Upper bearing for a servo's acetal output shaft. The shaft is 6.1 mm thick and swings 90 degrees each way, at up to 130 rpm. The bearing goes from below into a blind seat in a glass-filled nylon roof, 8 mm across and 1.35 mm deep, with a 6.4 mm hole beyond for the shaft. It has to stay there by itself. With Z 0 at the mouth of the seat, a collar on the shaft, of 3.8 mm radius, thrusts upward against the bearing with only 0.07 mm of end play, so nothing may stand below Z 0. At stall, horn and gear teeth load it sideways with up to 45 N. Play on the shaft should be about 0.04 mm once fitted. Cost matters: 100,000 servos a year, one in each.

At 45 / (6.1 x 1.2) = 6.1 MPa and this low speed a plain plastic ring will do, and it costs far less than a ball bearing. I mould it in unfilled nylon: the shaft then runs on a different plastic from its own, and not on the roof's glass fibres.

The outside is 8.04 mm, a 0.04 mm press in the seat. The glass-filled roof is several times stiffer than the ring, so the ring takes most of that press, and its bore closes by about 0.035 mm as it goes in. I therefore mould the bore at 6.175 mm, so that it ends at 6.14: the play is the 0.04 mm asked for. A bore of 6.16 mm, which allows for only 0.02, would end at 6.125 and leave 0.025 mm of play, 0.015 short. The ring fills the seat's 1.35 mm depth. A small bevel on the upper outer edge starts it in the seat, and one on the lower edge of the bore leads the shaft in.

A gate mark on the lower face would use up the end play, and one on the round rim would spoil the press fit. The rim therefore has a flat, 0.4 mm deep, and the gate is there.

The part in OpenSCAD (millimetres):

```openscad
// Output bushing. Upper bearing of the output, pressed into the roof

$fn = 96;
eps = 0.01;

RUNNING_PLAY = 0.04;
// the bushing's oversize, and what its bore loses as it goes into the stiffer roof
BUSH_PRESS = 0.04;
BUSH_CLOSING = 0.035;
EDGE_BREAK = 0.15;
BUSH_H = 1.35;
BUSH_D = 8;
BUSH_GATE_FLAT = 0.4;
JOURNAL_D = 6.1;

inner = (JOURNAL_D + RUNNING_PLAY + BUSH_CLOSING) / 2;
outer = (BUSH_D + BUSH_PRESS) / 2;

module bushing() {
    difference() {
        rotate_extrude()
            polygon([
                [inner + EDGE_BREAK, 0],
                [outer, 0],
                [outer, BUSH_H - 0.1],
                [outer - 0.1, BUSH_H],
                [inner, BUSH_H],
                [inner, EDGE_BREAK]
            ]);
        // A flat keeps the gate's mark off the seat and the thrust face
        translate([outer - BUSH_GATE_FLAT, -outer, -eps])
            cube([BUSH_GATE_FLAT + eps, 2 * outer, BUSH_H + 2 * eps]);
    }
}

bushing();
```
